- We need 8,000 a year of a separator between a heating element's ceramic tube and the steel bracket that holds its end. It keeps the bracket's cut edges off the brittle ceramic.
- Datum: the tube's axis, with x and y across it.
- Tube end: ground flat, 60 mm outside, 49 mm bore, with a notch 6 mm wide through the wall at +y.
- Bracket: two prongs enter the bore, with their corners 24.1 mm from the axis. Beside them, four shoulders 1 mm thick press toward the tube at x = ±20.4 to ±21.4 mm, y = ±11 to ±17.5 mm. They stop 1 mm short of it.
- A bracket finger, 5 mm wide at y = 25.5 to 26.5 mm, must reach the notch to stop the tube turning.
- Load: a spring of 28 N/mm, pressed 6 mm, gives 170 N.
- Dry air; up to about 270 °C, an estimate still to be tested.

Four narrow steel edges press on a ceramic face, and a high spot on any of them could chip it. A flat layer of mica spreads the contact. It also stands 270 °C under constant load, where a plastic washer would creep. Each shoulder bears over about 5 × 1 mm, so the pressure is 170 / (4 × 5) = 8.5 N/mm².

The washer is cut from 1 mm mica sheet with a steel-rule die, and its thickness fills the gap.

- **Outside, 60 mm:** flush with the tube. The shoulders' outer corners lie 27.7 mm from the axis, so they stay 2.3 mm inside the edge.
- **Bore, 48.7 mm:** clears the prongs' corners by 0.25 mm, so the prongs keep the washer centred.
- **Notch, 6 mm wide and out to 27 mm from the axis:** gives the finger 0.5 mm at each side and beyond it. It opens into the bore, because a closed hole with the same play would leave a strip of only 0.65 mm, which would break. Outside the notch at least 2.8 mm of mica remains, so the ring stays whole.

The model, in CadQuery:

```python
"""Mica washer."""

import cadquery as cq

THIN = 1
TUBE_D = 60
MICA_BORE, MICA_T = 48.7, 1
FINGER_Y = 26
NOTCH_W = 6

washer = (
    cq.Workplane("XY")
    .circle(TUBE_D / 2)
    .circle(MICA_BORE / 2)
    .extrude(MICA_T / 2, both=True)
)
notch = cq.Workplane("XY").box(NOTCH_W, FINGER_Y + THIN, MICA_T, centered=(True, False, True))

result = washer.cut(notch)
```
